This box shares out 48 V power and data to the legs and instruments of a deep-sea robot. It is filled with oil at sea pressure. The lid carries a rubber membrane that lies between lid and box and seals the rim.

Coordinates are from the box's centre. A terminal strip stands on the floor inside. It is 106 mm long across the box, 32 mm wide and 24 mm high, with two M4 screws at (−58, ±48) mm. Its ends, beyond y = ±42.25 mm, are feet only 22 mm wide and 6 mm high. Cables leave downward. Five fittings are M10 × 1, at (−22, −36), (22, −36), (−22, 0), (22, 0) and (22, 36). One is M20 × 1.5, at (−22, 36). Their threads are 14 mm long. The plate below is open over ±42 × ±55 mm, and holds the box by M5 screws from underneath at (±55, ±63).

There is room for 200 × 150 × 55 mm, between the holes in the plate through which a key reaches the battery's screws. Four a year, for salt water, with no oil path through any screw hole.

With oil inside at the sea's own pressure, the box only has to hold threads and give the membrane a flat rim. I mill it from a 6061 block and hard anodise it. A box in one piece has no joint except the lid.

The cavity of 152 × 112 mm takes the 106 mm strip crosswise and leaves the other side free for bending the leads. It is 38 mm deep, 14 mm more than the strip.

The walls are 14 mm thick. The M5 threads sit in their middle: eight from above for the lid, 12 mm deep, and four from below for mounting, 11 mm deep. All are blind and outside the oil. The floor is 12 mm, so the cable fittings get a long thread, and the strip's M4 holes stop about 3 mm short of the underside. Outside, the box measures 180 × 140 × 50 mm.

The part in FreeCAD (millimetres):

```python
"""Junction box."""

import FreeCAD as App
import Part
from FreeCAD import Vector

PITCH = {3: 0.5, 4: 0.7, 5: 0.8, 6: 1, 8: 1.25, 10: 1.5, 12: 1.75}
PENETRATOR_PORT = (10, 1)
TRUNK_PORT = (20, 1.5)


def both(points):
    """The points and their mirror images across the X axis."""
    return [(x, side * y) for x, y in points for side in ((-1, 1) if y else (1,))]


def four(points):
    """The points and their mirror images across both axes."""
    return both([(end * x, y) for x, y in points for end in ((-1, 1) if x else (1,))])


BOX = (180, 140, 50)
BOX_WALL = 14
BOX_FLOOR = 12
BOX_LID_HOLES, BOX_MOUNT_HOLES = four([(83, 63), (0, 63), (83, 0)]), four([(55, 63)])
TRUNK_AT, BOX_PORTS = (-22, 36), [(-22, -36), (22, -36), (-22, 0), (22, 0), (22, 36)]
STRIP_HOLES = both([(-58, 48)])


def spots(points, z=0, way=1):
    """Places on the level z, each with its drilling direction; way points up (1) or down (-1), toward the screw's head."""
    return [(Vector(x, y, z), Vector(0, 0, -way)) for x, y in points]


def tap_drill(d, pitch):
    steps = 20 if d < 14 else 4
    return round((d - pitch) * steps) / steps


def drill(part, places, d, depth):
    return part.cut([Part.makeCylinder(d / 2, depth, point, direction) for point, direction in places])


def tap(part, places, d, depth):
    """Blind threads; the tap drill runs three pitches further."""
    part = drill(part, places, d, depth)
    return drill(part, places, tap_drill(d, PITCH[d]), depth + 3 * PITCH[d])


def rounded_block(length, width, height, radius):
    """A block with rounded upright edges that hangs down from z = 0."""
    block = Part.makeBox(length, width, height, Vector(-length / 2, -width / 2, -height))
    upright = [e for e in block.Edges if e.BoundBox.ZLength > height / 2]
    return block.makeFillet(radius, upright)


def tub(size, wall, floor):
    """An open box that hangs down from z = 0."""
    outside = rounded_block(*size, 8)
    inside = rounded_block(size[0] - 2 * wall, size[1] - 2 * wall, size[2] - floor, 12)
    return outside.cut(inside)


box = tub(BOX, BOX_WALL, BOX_FLOOR)
box = tap(box, spots(BOX_LID_HOLES), 5, 12)
box = tap(box, spots(BOX_MOUNT_HOLES, -BOX[2], -1), 5, 11)
box = drill(box, spots(BOX_PORTS, -BOX[2], -1), PENETRATOR_PORT[0], BOX_FLOOR)
box = drill(box, spots([TRUNK_AT], -BOX[2], -1), TRUNK_PORT[0], BOX_FLOOR)
box = tap(box, spots(STRIP_HOLES, BOX_FLOOR - BOX[2]), 4, 7)

result = box
Part.show(result)
```
